- Job: carry one motor's torque to two belts that pull the left and right sides of the same deck, so both must stay in step.
- Datum: x = 0 at the outer face of the left bearing, which has an 8 mm bore and is 5 mm wide.
- Two pulleys with 8 mm bores run at x = 10 and 386 mm. Their M3 set screws lie at x = 18 and 394 mm.
- The motor faces left at x = 401 mm, and its pilot reaches x = 399 mm. Its 5 mm shaft ends at x = 377 mm and has a flat 2 mm from the axis, from x = 397 mm inward.
- Axle and pulleys go in endwise from the motor's side, through a 22.2 mm hole.
- Loads: 230 N mm at stall; each belt pulls sideways with 2 x 20 = 40 N.
- Indoors, 15 to 35 °C; 150 a year.

Twist decides the diameter, because it puts one side of the deck behind the other. If the far belt takes the whole stall torque, an 8 mm bar twists 230 x 376 / (77,000 x 402) = 0.0028 rad. That is 0.02 mm at the belt's 6.4 mm radius. A 5 mm bar would twist 6.6 times as much.

Ground stainless 303 bar, 398 mm long, fits the pulleys as it comes, so only its ends are machined.

At the motor end a 5.02 mm socket, 22 mm deep, slips over the shaft. It leaves 1 mm beyond the shaft's tip and 1 mm before the motor's pilot. A 3.2 mm cross hole at x = 394 mm lets the pulley's set screw pass through the axle onto the shaft's flat. One screw so locks pulley, axle and motor together, without a separate coupling.

At the other end the first 6 mm are turned to 7.96 mm. This leaves 0.04 mm in the bearing's bore for retaining compound. The axle is passivated.

The part in CadQuery (millimetres):

```python
"""Axle, drawn along z: the program's z is the brief's x, from the same zero. AXLE_X is that zero's place from the machine's middle."""

import cadquery as cq

BEAM_X = 193
SHAFT_D = 5
SHAFT_FLAT = 2
BELT_OFF = 5
SET_Z = 8
BEARING_BORE = 8
BEARING_W = 5
AXLE_JOURNAL = 7.96
AXLE_X, AXLE_L, AXLE_SOCKET, SET_HOLE = -BEAM_X - BEARING_W, 398, 22, 3.2
AXLE_SET = BEAM_X - BELT_OFF + SET_Z - AXLE_X


axle = (
    cq.Workplane("XY")
    .circle(AXLE_JOURNAL / 2)
    .extrude(BEARING_W + 1)
    .faces(">Z")
    .workplane()
    .circle(BEARING_BORE / 2)
    .extrude(AXLE_L - BEARING_W - 1)
    .faces(">Z")
    .workplane()
    .hole(SHAFT_D + 0.02, AXLE_SOCKET)
)

set_hole = (
    cq.Workplane("YZ", origin=(BEARING_BORE / 2, 0, AXLE_SET))
    .circle(SET_HOLE / 2)
    .extrude(-(BEARING_BORE / 2 - SHAFT_FLAT))
)

result = axle.cut(set_hole)
```
